A small radio receiver rides in a case on the nose of a quadcopter. This part closes the back of the case and hangs it from the hub.

- The case is open at the back, 33 x 31 mm with 2.5 mm corners. Seen from the front, its two bosses for 2.2 mm thread-forming screws lie 12 mm left and 9 mm below its centre, and 12 mm right and 9 mm above.
- The hub's upper plate is 2 mm thick. Its underside is 12 mm above the case's centre, and its front edge touches this part's back face.
- An M3 x 8 screw comes down through the plate 7 mm behind that edge.
- A lead and two aerial wires, 1.2 mm each, leave the case about 1 to 2.5 mm above its centre.
- A controller lies 14.5 mm below the plate, starting 6 mm behind the edge.
- Case and receiver weigh about 15 g; drops reach 6.5 g.
- 100 a year, outdoors.

The part has to be a flat cover and a hanging bracket at once, so I print it in PA12 as one piece, with no tooling for 100 a year.

The cover is a 2 mm plate with the case's own outline and two 2.6 mm clearance holes for the case screws. From its back a lug 12 mm wide, 12 mm long and 7 mm high reaches under the hub plate, with its top flush against the plate's underside. It stays well above the controller.

An M3 machine thread cut straight into nylon would soon wear. The lug therefore has a 4 mm hole for a brass M3 insert, with at least 3 mm of nylon round it. The load is only about 1 N in a drop.

One 6 mm hole, 1 mm above centre, passes the lead and both aerials. It ends 1 mm below the lug.

CAD program (CadQuery, mm):

```python
"""Nose lid. The case's back, from z = 0 to -LID_T, with the lug that hangs it under the upper plate.

The origin is the case's centre, at its open back; y is up, and z points forward. NOSE_Y and NOSE_SCREW_Y are places along the hub instead, counted rearward from its middle.
"""

import cadquery as cq

TAPPING_CLEAR = 2.6
HUB_GAP = 24
NOSE_Y = -96  # half the hub's length
BOX_W = 33
BOX_H = 31
LID_T = 2
BOX_SCREWS = [(-12, -9), (12, 9)]
NOSE_SCREW_Y = NOSE_Y + 7

lug_top, lug_z = HUB_GAP / 2, NOSE_Y - NOSE_SCREW_Y - LID_T

lug = (
    cq.Workplane("XY", origin=(0, lug_top - 7 / 2, -LID_T))
    .rect(12, 7)
    .extrude(-12)
)
lug_bore = (
    cq.Workplane("XZ", origin=(0, lug_top, lug_z))
    .circle(4 / 2)
    .extrude(7)  # M3 heat-set insert
)

lid = (
    cq.Workplane("XY")
    .rect(BOX_W, BOX_H)
    .extrude(-LID_T)
    .edges("|Z")
    .fillet(2.5)
    .union(lug)
    .cut(lug_bore)
    .faces(">Z")
    .workplane(origin=(0, 0, 0))
    .pushPoints(BOX_SCREWS)
    .hole(TAPPING_CLEAR, LID_T)
    .faces(">Z")
    .workplane(origin=(0, 1, 0))
    .hole(6, LID_T)  # the receiver's lead and both aerials
)

result = lid
```
